The robot's wiring has to come out of its base in one piece with the connector plate. For that, the harness clamp must ride on the plate, not on the casting.

Datum is the plate's inner face and the base's underside. The clamp's middle lies 192 mm inside the plate and 30 mm to one side of centre. Its foot is 116 × 24 mm, stands level 36 mm up, and has two M5 screws 100 mm apart. Everything has to pass through a mouth 236 mm wide, centred, and open from 28 to 172 mm up. Sockets fill the plate from about 70 mm upward.

Allow for a pull of 100 N on the harness in any direction. Dry, dusty, 300 a year.

The sockets leave only a low strip of the plate free, so the bracket is an L: a level shelf with a short flange at the plate.

It is laser-cut from 4.76 mm S235, bent once with a 5 mm inside radius, and zinc plated. The thickness gives the M5 threads about six turns, so no nuts are needed inside the base. It is also stiff enough. With 100 N at 192 mm, the 124 mm wide shelf sees 41 MPa and sags about 1 mm.

The shelf runs 206 mm, 14 mm past the clamp's middle, which supports the whole foot. Its underside lies 31 mm up and so clears the mouth's lower edge by 3 mm.

The flange is 36 mm high and ends at 67 mm, below the sockets. Two M6 screws, 90 mm apart, hold it to the plate.

The model, in build123d:

```python
"""Harness bracket. The shelf's underside is z = 0, 31 mm above the base's underside; the plate's inner face is y = 0, with the shelf toward -y; x = 0 is the clamp's middle, 30 mm off the plate's centre."""

import math
from build123d import *

CLEARANCE = {3: 3.4, 4: 4.5, 5: 5.5, 6: 6.6, 8: 9, 10: 11, 12: 13.5, 16: 17.5, 20: 22}
REAR_BOX = (140, 520, 190)
HARNESS_CLAMP = (-30, 330)  # x and y of the harness clamp, from the middle of the base; it rides on this bracket and comes out with the connector plate
HARNESS_SCREWS = [(-50, 0), (50, 0)]
THICK_SHEET = 4.76
GASKET_RING = (10, 2)
SHELF_Z, SHELF_W, SHELF_BEND, SHELF_LIP = 31, 124, 5, 36  # the harness bracket: its underside, width, inside radius, and the height of its flange
SHELF_SCREWS = [(u - HARNESS_CLAMP[0], SHELF_Z + 26) for u in (-45, 45)]


def level(z, x=0, y=0, way=1):
    """A level plane, looking up or down."""
    return Plane((x, y, z), x_dir=(1, 0, 0), z_dir=(0, 0, way))


def outline(points):
    """A face through corners (u, v) or (u, v, radius)."""
    spots, bends = [Vector(p[0], p[1]) for p in points], []
    for k, at in enumerate(spots):
        r = points[k][2] if len(points[k]) > 2 else 0
        back, on = (spots[k - 1] - at).normalized(), (spots[(k + 1) % len(spots)] - at).normalized()
        half = math.radians(back.get_angle(on)) / 2
        bends.append((at + back * (r / math.tan(half)), at + (back + on).normalized() * (r / math.sin(half) - r), at + on * (r / math.tan(half))) if r else (at,))
    return joined(bends)


def joined(bends):
    edges = []
    for bend, following in zip(bends, bends[1:] + bends[:1]):
        if len(bend) == 3:
            edges.append(Edge.make_three_point_arc(*bend))
        if (bend[-1] - following[0]).length > 1e-4:
            edges.append(Edge.make_line(bend[-1], following[0]))
    face = Face(Wire(edges))
    return face if face.normal_at().Z > 0 else -face


def prism(face, plane, lo, hi):
    with BuildPart() as body:
        extrude(plane.offset(lo) * face, amount=hi - lo, dir=plane.z_dir)
    return body.part


def rod(d, lo, hi, plane=Plane.XY):
    return Solid.make_cylinder(d / 2, hi - lo, plane.offset(lo))


def drilled(points, d, depth, plane, above=0):
    """The rooms of equal holes behind a face."""
    return [rod(d, -depth, above, Plane(plane.from_local_coords(p), plane.x_dir, plane.z_dir)) for p in points]


def cut(*rooms):
    """Takes rooms, or lists of them, out of the piece that is being built."""
    for room in rooms:
        add(room, mode=Mode.SUBTRACT)


SHELF_REACH = REAR_BOX[1] + GASKET_RING[1] - HARNESS_CLAMP[1]
SHELF_LONG, SHELF_FLANGE = SHELF_REACH + 14, Plane((0, 0, -SHELF_Z), x_dir=(-1, 0, 0), z_dir=(0, 1, 0))
HARNESS_THREADS, SHELF_HOLES = [(u, v - SHELF_REACH) for u, v in HARNESS_SCREWS], [(u + HARNESS_CLAMP[0], z) for u, z in SHELF_SCREWS]

t = THICK_SHEET
with BuildPart() as bracket:
    add(prism(outline([(-SHELF_LONG, 0), (0, 0, SHELF_BEND + t), (0, SHELF_LIP), (-t, SHELF_LIP), (-t, t, SHELF_BEND), (-SHELF_LONG, t)]), Plane.YZ, -SHELF_W / 2, SHELF_W / 2))
    cut(drilled(SHELF_HOLES, CLEARANCE[6], t, SHELF_FLANGE), drilled(HARNESS_THREADS, 5, t, level(t)))

result = bracket.part
```
